This part fixes the right knee's gearmotor to the thigh of a small walking robot. Datum: the knee axis is z, with z = 0 midway across the joint; y points up the thigh, x rearward.

- Gearmotor: 37 mm diameter, 58 long, face at z = 32 with a 16 × 2 mm boss, 8 mm shaft and six M3 threads on a 31 mm circle. Peak 7.5 N m. It must go in and out with the thigh assembled.
- A 24 mm hub turns on the shaft from z = 35.5 outward.
- A bearing stub seats on the axis at z = −35; it needs a 5.4 mm pilot hole and an M4 thread.
- The thigh's flat underside is at y = 31, with M3 threads at z = ±22 and seats for 3 mm dowels at z = ±9.5.
- The shin's bracket swings round this part. Its base, 26 mm wide, lies 26 to 29 mm from the axis, pointing down when straight. Metal must stop it at 93° folded rearward and 13° past straight, against 7.5 N m.
- Ten a year, used indoors.

The motor needs a face to bolt to and the stub a wall opposite, so the part is a U, 70 mm wide, laser-cut and bent from 3 mm 5052-H32. No stamping die is needed for ten a year. The bores in the two cheeks are reamed in one line after bending.

A slot 8.6 mm wide runs from the boss hole to the cheek's lower edge. The shaft enters through it, then the motor slides 2 mm forward into its boss hole. Three face screws, clear of the slot, each carry 7500/(3 × 15.5) = 160 N.

The stops are part of the cheeks' outline and cost only cutting length. A lug behind meets one edge of the shin bracket's base at 93°, a 6 mm finger in front meets the other at 13°. At 7.5 N m the contact force is about 270 N, half on each cheek. The finger's root, 12 mm from the contact, sees 136 × 12.3/18 = 93 MPa, about half the sheet's yield.

CAD program (CadQuery, mm):

```python
"""Knee cradle. The right knee's. The lugs behind stop the shin when it folds, the fingers in front when it straightens."""

import math
import cadquery as cq

CLEAR = {2: 2.4, 2.5: 2.9, 3: 3.4, 4: 4.5, 6: 6.6}  # ISO 273, medium
CLINCH_HOLE = {3: 4.2, 4: 5.4}
DOWEL_D = 3
DOWEL_AT = 9.5
DOWEL_TIGHT = DOWEL_D - 0.02
LEG_T = 3  # brackets of the large joints
BEND_R = 4
BIG_BOLTS_R = 15.5
BIG_BOSS_D = 16
BIG_SHAFT_D = 8
CRADLE_W, CRADLE_B, CHEEK_R, SHAFT_SLOT = 70, 30, 20, BIG_SHAFT_D + 0.6
YOKE_B = 26
CRADLE_REACH = 31
YOKE_REACH = 29
LINK_BOLTS = 22  # two M3 on each base, this far from its middle
KNEE_BENT_STOP = 93
KNEE_STRAIGHT_STOP = 13


def folded(t, reach, width):
    """A strip of thickness t, bent to a U that is open toward -y."""
    outer = cq.Workplane("XY").box(width, 2 * reach, width).edges("|X and >Y").fillet(BEND_R + t)
    inner = cq.Workplane("XY").box(width, 2 * reach, width - 2 * t).edges("|X and >Y").fillet(BEND_R)
    return outer.cut(inner.translate((0, -t, 0)))


def keyhole(radius, width, length):
    """A round head at the origin on a strip that runs toward +y."""
    return (
        cq.Workplane("XY")
        .cylinder(2 * CRADLE_W, radius)
        .union(cq.Workplane("XY").box(width, length, 2 * CRADLE_W, centered=(True, False, True)))
        .edges("|Z")
        .filter(lambda e: 1 < e.Center().y < radius)
        .fillet(4)
    )


def ring_of(radius, count, start):
    return [(radius * math.cos(a), radius * math.sin(a)) for a in (math.radians(start + 360 * k / count) for k in range(count))]


def corners_of(half_x, half_y, x=0, y=0):
    return sorted({(x + i * half_x, y + j * half_y) for i in (-1, 1) for j in (-1, 1)})


DOWELS_ALONG = corners_of(0, DOWEL_AT)
FACE_BOLTS = ring_of(BIG_BOLTS_R, 3, 90)
BASE_BOLTS = corners_of(0, LINK_BOLTS)


def cradle(reach, seat, *lugs):
    """The U that holds a large gearmotor by its face. The shaft enters by the slot; the far cheek takes the idler stub's pilot and nut.
    Both cheeks are set square after bending, and their bores reamed in one line. seat: the holes by which its base is screwed on."""
    side = CRADLE_W / 2
    outline = keyhole(CHEEK_R, CRADLE_B, reach + 1)
    for stop in lugs:
        outline = outline.union(stop)

    motor_face = (
        cq.Workplane("XY")
        .circle(BIG_BOSS_D / 2)
        .extrude(side)
        .moveTo(0, -(CHEEK_R + 1) / 2)
        .rect(SHAFT_SLOT, CHEEK_R + 1)
        .extrude(side)
        .pushPoints(FACE_BOLTS)
        .circle(CLEAR[3] / 2)
        .extrude(side)
    )
    idler_hole = cq.Workplane("XY").circle(CLINCH_HOLE[4] / 2).extrude(-side)
    base_holes = (
        cq.Workplane("XZ", origin=(0, reach, 0))
        .pushPoints(seat)
        .circle(CLEAR[3] / 2)
        .pushPoints(DOWELS_ALONG)
        .circle(DOWEL_TIGHT / 2)
        .extrude(LEG_T)
    )
    return folded(LEG_T, reach, CRADLE_W).intersect(outline).cut(motor_face).cut(idler_hole).cut(base_holes)


def lug(turn, corners):
    """A stop on a cradle's cheeks. Its corners are given from the yoke, as that stands when it has turned so far."""
    return (
        cq.Workplane("XY")
        .workplane(offset=-CRADLE_W)
        .polyline(corners)
        .close()
        .extrude(2 * CRADLE_W)
        .rotate((0, 0, 0), (0, 0, 1), turn)
    )


KNEE_LUG = [(YOKE_B / 2, 0), (YOKE_B / 2, -YOKE_REACH), (YOKE_B / 2 + 4, -YOKE_REACH), (YOKE_B, 0)]  # meets the edge of the yoke's base
KNEE_FINGER = [(-YOKE_B / 2, 0), (1 - CHEEK_R, 0), (1 - CHEEK_R, -YOKE_REACH), (-YOKE_B / 2, -YOKE_REACH)]  # meets its other edge

stops = lug(KNEE_BENT_STOP, KNEE_LUG), lug(-KNEE_STRAIGHT_STOP, KNEE_FINGER)

result = cradle(CRADLE_REACH, BASE_BOLTS, *stops)
```
